- Two million a year, for a throwaway water filter. This piece carries the membrane against pressure, collects the filtrate and delivers it through a Luer nozzle.
- Datum: on the axis, at the membrane's outlet face; heights run toward the nozzle's tip.
- Membrane: 28 mm × 0.15 mm, open to 26 mm diameter, sealed to this piece outside that. It bears about 3 MPa.
- Inlet half: flat land at −0.15 mm, which is the stop; round it a rim of 29.2 mm bore, up to 1.25 mm. The joint is tight and permanent, and nothing from it may reach the membrane.
- Ring, moulded round the edge later: its tool seals on a flat at 1.7 mm, 25.6–26.4 mm diameter. Outside that, stay below 2.5 mm.
- Nozzle, ISO 80369-7 male slip: tip 3.925–3.990 mm, 6% taper, at least 7.5 mm long, ending below 16 mm.
- Loads: 4.5 bar (300 N apart), no burst at 13.5 bar; 35 N axial pull. Water, 5–45 °C.
- At most 0.12 mL held behind the membrane.

The membrane's strength sets the support. Over a 0.4 mm groove it sees 0.45 × 0.4²/(2 × 0.15²) = 1.6 MPa; over 1 mm it would see 10 and tear. Hence twelve concentric grooves at 1 mm pitch, crossed by four drains. The bore stops 0.6 mm behind the crests, so the widest gap under the membrane is the 0.57 mm where the drains cross.

The grooves also core out the cone, leaving 2 mm of wall inside and 1.45 mm at the drains' outer ends. That edge sees up to 27 MPa at 4.5 bar, so 13.5 bar needs a burst test. Grooves, drains and bore hold just under 0.1 mL.

Medical PP is injection moulded in a straight pull, with the 3.96 mm taper formed whole in one side of the tool. Its length counts from the tip's end, tip round included; the round at the neck leaves 7.6 − 0.1 = 7.5 mm, just enough.

At the edge, a 29.1 mm pilot enters the rim first and shields the membrane from melt. A 29.6 mm face above it makes the shear weld, and a 0.6 mm high collar takes the horn and the gate.

CAD program (build123d, mm):

```python
"""Outlet half. Ribbed cone with the membrane's seat and the stepped Luer nozzle. Origin: on the axis, level with the ribs' crests."""

from math import radians, tan
from build123d import *

DRAFT = tan(radians(0.75))
LEAN = tan(radians(15))  # of the seat's wall and the collar's inner side
LUER_TAPER = 0.06  # on the diameter
TIP_D, NOZZLE_L, NOZZLE_ROUND = 3.96, 7.6, 0.1
BORE_D = 2.3
BORE_END_D, BORE_FLOOR = 1.2, 0.6  # the bore ends behind a floor that carries the membrane
BOSS_D, BOSS_H, BOSS_ROUND = 5.4, 3.1, 0.3
MEMBRANE_D, MEMBRANE_T = 28, 0.15
OPEN_D = 26  # 5.3 cm2 of working area; outside it the disc is heat-sealed to the outlet half
SEAT_D = MEMBRANE_D + 0.2
WALL = 2
CONE_D, CONE_H, ROOT_ROUND = 25.6, 1.4, 0.6
OUTLET_FLANGE_T = 1.7
RIM_BORE, RIM_H = 29.2, 1.4
PILOT_D, PILOT_H, PILOT_LEAD = RIM_BORE - 0.1, 0.5, 0.1
WELD_D = RIM_BORE + 0.4
COLLAR_W, COLLAR_H = 0.8, 0.6  # takes the horn and the gate above the weld face, and keys the ring
GROOVES, GROOVE_PITCH = 12, 1.0
GROOVE_W, GROOVE_FLOOR_W, GROOVE_LEAST_H = 0.4, 0.15, 0.15
DRAINS, DRAIN_W, DRAIN_FLOOR_W, DRAIN_H, DRAIN_END_H = 4, 0.4, 0.25, 1.4, 0.25
SEAT_Z = 11.4
OUTLET_Z = SEAT_Z + MEMBRANE_T
RIM_Z = SEAT_Z + RIM_H
COLLAR_Z = OUTLET_Z + OUTLET_FLANGE_T + COLLAR_H
OUTLET_EDGE = [(WELD_D / 2, RIM_Z), (WELD_D / 2 - (COLLAR_Z - RIM_Z) * DRAFT, COLLAR_Z),
               (WELD_D / 2 - COLLAR_W, COLLAR_Z), (WELD_D / 2 - COLLAR_W - COLLAR_H * LEAN, COLLAR_Z - COLLAR_H)]


def above(origin_z, points):
    """The points of a section, with their heights taken from origin_z."""
    return [(r, z - origin_z) for r, z in points]


cone_z = OUTLET_FLANGE_T + CONE_H
boss_z = cone_z + BOSS_H
tip_z = boss_z + NOZZLE_L
stop_z = -MEMBRANE_T
pilot_z = stop_z + PILOT_H
weld_z = pilot_z + (WELD_D - PILOT_D) / 2
last_r = (OPEN_D - GROOVE_W) / 2
root, shoulder = (BOSS_D / 2 + BOSS_H * DRAFT, cone_z), (BOSS_D / 2, boss_z)
neck, tip = ((TIP_D + NOZZLE_L * LUER_TAPER) / 2, boss_z), (TIP_D / 2, tip_z)
with BuildPart() as half:
    # Seat, stop, pilot, weld face, collar, cone, boss, nozzle, and the bore down to its floor
    with BuildSketch(Plane.XZ) as section:
        Polygon((0, 0), (SEAT_D / 2, 0), (SEAT_D / 2 + MEMBRANE_T * LEAN, stop_z),
                (PILOT_D / 2 - PILOT_LEAD, stop_z), (PILOT_D / 2 - PILOT_H * DRAFT, stop_z + PILOT_LEAD),
                (PILOT_D / 2, pilot_z), (WELD_D / 2 - (stop_z + RIM_H - weld_z) * DRAFT, weld_z),
                *above(OUTLET_Z, OUTLET_EDGE), (CONE_D / 2, OUTLET_FLANGE_T), root, shoulder, neck, tip,
                (BORE_D / 2, tip_z), (BORE_END_D / 2, BORE_FLOOR), (0, BORE_FLOOR), align=None)
        for corner, radius in ((root, ROOT_ROUND), (shoulder, BOSS_ROUND),
                               (neck, NOZZLE_ROUND), (tip, NOZZLE_ROUND)):
            fillet(section.vertices().sort_by_distance(corner)[0], radius)
    revolve(axis=Axis.Z)
    # Grooves collect the filtrate; their floors follow the cone, one wall under it
    with BuildSketch(Plane.XZ):
        for i in range(GROOVES):
            r = last_r - i * GROOVE_PITCH
            rise = CONE_H * min((CONE_D - 2 * r) / (CONE_D - BOSS_D), 1)
            depth = max(OUTLET_FLANGE_T + rise - WALL, GROOVE_LEAST_H)
            Polygon((r - GROOVE_W / 2, 0), (r + GROOVE_W / 2, 0),
                    (r + GROOVE_FLOOR_W / 2, depth), (r - GROOVE_FLOOR_W / 2, depth), align=None)
    revolve(axis=Axis.Z, mode=Mode.SUBTRACT)
    # Drains deepen toward the middle, where they cross and break into the bore
    with BuildSketch(Plane.YZ):
        Polygon((-DRAIN_W / 2, 0), (DRAIN_W / 2, 0),
                (DRAIN_FLOOR_W / 2, DRAIN_H), (-DRAIN_FLOOR_W / 2, DRAIN_H), align=None)
    run = Vector(last_r, 0, DRAIN_END_H - DRAIN_H)
    drain = extrude(amount=run.length, dir=run.normalized(), mode=Mode.PRIVATE)
    with PolarLocations(0, DRAINS):
        add(drain, mode=Mode.SUBTRACT)

result = half.part
```
